- One of four screws that hold a tool changer on a robot's adapter. This one must also find its thread first, while the changer is still being lined up.
- Heights count from the joint between changer and adapter.
- Changer's foot: 8 mm thick, 5.3 mm hole.
- Adapter: 10 mm thick, through M5 thread, with a plain 7 mm seat in its first 1.7 mm.
- A cover leaves a pocket 9 mm wide and 5.4 mm high above the foot.
- For shipping, an M5 nut 3.5 mm high sits on the screw, 9 to 12.5 mm below the joint.
- Nothing may reach more than 25 mm below the joint.
- Load: 1,000 N sideways on the tool, 149 mm above the joint, bends the changer with about 150 Nm and pulls this screw with about 1,200 N. Tightening torque about 5 Nm.
- Workshop air, splashes; 400 a year.

Tightening loads this screw more than the robot does. At 5 Nm, an M5 thread is stretched by about 5 / (0.2 x 0.005) = 5,000 N, or 350 MPa on 14.2 mm²; the 1,200 N from bending would be only 85 MPa. It is therefore turned from 17-4PH, a strong stainless steel.

The tip is a plain pilot 4 mm in diameter, which passes through the core of an M5 thread. It projects 9 mm beyond the screw's own thread and has a 0.4 mm chamfer, so it enters the adapter and guides the changer before any thread catches. It ends 22 mm below the joint, 3 mm inside the limit.

The threaded shank ends 21 mm under the head, or 13 mm below the joint. That takes the shipping nut in its place and fills the adapter's whole thread.

The head is 8.5 mm across and 5 mm high, which fits the cover's pocket. Its 4 mm hexagon socket is broached 3 mm deep, over a drilled hole.

The model, in build123d:

```python
"""Pilot screw, the changer's front one. Z = 0 is under its head, 8 mm above the joint."""

from math import radians, tan
from build123d import *

LIFT = 22  # mounting face above the tip of the front screw
UP = (Align.CENTER, Align.CENTER, Align.MIN)
DOWN = (Align.CENTER, Align.CENTER, Align.MAX)
FOOT_H = 8
FRONT_THREAD, PILOT_D = 21, 4  # the front screw's pilot passes the core of the adapter's M5 hole
M5_HEAD, M5_HIGH, M5_KEY = 8.5, 5, 4  # ISO 4762


def drilled(places, diameter, depth):
    with Locations(*places):
        Cylinder(diameter / 2, depth, align=DOWN, mode=Mode.SUBTRACT)


def pointed(places, diameter, depth):
    drilled(places, diameter, depth)
    with Locations(*[place * Pos(0, 0, -depth) for place in places]):
        Cone(0, diameter / 2, diameter / 2 * tan(radians(20)), align=DOWN, mode=Mode.SUBTRACT)


def socket(z, across, depth):
    with BuildSketch(Plane.XY.offset(z)) as hexagon:
        RegularPolygon(across / 2, 6, major_radius=False)
    extrude(hexagon.sketch, -depth, mode=Mode.SUBTRACT)


def make_cap_screw(d, length, head, high, key):
    with BuildPart() as screw:
        Cylinder(head / 2, high, align=UP)
        Cylinder(d / 2, length, align=DOWN)
        rims = screw.edges().filter_by(GeomType.CIRCLE).sort_by(Axis.Z)
        chamfer([rims[0], rims[-1]], d / 10)
        socket(high, key, 0.6 * high)
    return screw.part


with BuildPart() as screw:
    add(make_cap_screw(5, FRONT_THREAD, M5_HEAD, M5_HIGH, M5_KEY))
    Cylinder(PILOT_D / 2, FOOT_H + LIFT, align=DOWN)
    chamfer(screw.edges().sort_by(Axis.Z)[0], PILOT_D / 10)
    pointed([Pos(0, 0, M5_HIGH)], M5_KEY - 0.1, 0.6 * M5_HIGH)

result = screw.part
```
